Two ball bearings, 6 × 15 × 5 mm, sit in a motor's 7075 aluminium tube, against two shoulders 11 mm apart, each placed to ±0.02. An M3 screw in the shaft's end clamps both inner rings together, and something between them must take that force, so that the balls don't, cold or warm. The inner rings are 8.9 mm across. Between the shoulders the tube's bore is 13 mm.

The piece lies loose between the bearings until the 6 mm shaft, with a 0.3 mm chamfer, is pushed through blind. The shaft has to find its way. It turns at 10,000 rpm. We need 4,000 a year.

The piece must match the tube's shoulders in length at every temperature. So it is 11 mm long, ±0.02, and of the same 7075 aluminium, which grows alike. With both shoulders and the spacer at their limits, the lengths still differ by 3 × 0.02 = 0.06 mm. The bearings' end play has to take that up: each inner ring can shift by half its play from the middle, so each bearing needs at least 0.06 mm of it. Bearings of this size with normal clearance can have as little as 0.03 mm, and then the clamp would load the balls. So they must be ordered with a larger clearance, and with 0.06 mm as the least end play.

It is turned from 12 mm bright bar, whose skin stays as the belly. In the 13 mm bore the belly lets the spacer drop only 0.5 mm off centre. The 0.3 mm chamfers of bore and shaft together catch 0.6 mm, so the shaft enters by itself. A plain 8.4 mm sleeve could drop 2.3 mm and block it.

Both ends are necked to 8.4 mm for 3 mm. They press on the 8.9 mm inner rings only, and the belly stays clear of shields and outer rings. The bore is 6.1 mm, an easy fit on the shaft. The two ends are alike, so it can't go in the wrong way round.

The part in build123d (millimetres):

```python
"""Bearing spacer. As long as the tube's two shoulders are apart, and of the tube's metal, so that clamping the inner rings doesn't load the balls, cold or warm."""

from build123d import *

LEAD_IN = 0.3
TUBE_TOP = 24
BEARING_W = 5
BEARING_ZS = (3, TUBE_TOP - BEARING_W)
SPACER_BORE, SPACER_D, SPACER_BELLY, SPACER_NECK = 6.1, 8.4, 12, 3  # between the inner rings; its belly centres it in the tube for the shaft
SPACER_Z = BEARING_ZS[0] + BEARING_W
SPACER_L = BEARING_ZS[1] - SPACER_Z


def section(points):
    """A half section (radius, height), to be revolved about z."""
    with BuildSketch(Plane.XZ) as face:
        Polygon(*points, align=None)
    return face.sketch


bore, neck, belly, c = SPACER_BORE / 2, SPACER_D / 2, SPACER_BELLY / 2, LEAD_IN
half = [(bore, c), (bore + c, 0), (neck, 0), (neck, SPACER_NECK), (belly - c, SPACER_NECK), (belly, SPACER_NECK + c)]
profile = section(half + [(r, SPACER_L - z) for r, z in half[::-1]])
with BuildPart() as spacer:
    revolve(profile, Axis.Z)

result = spacer.part
```
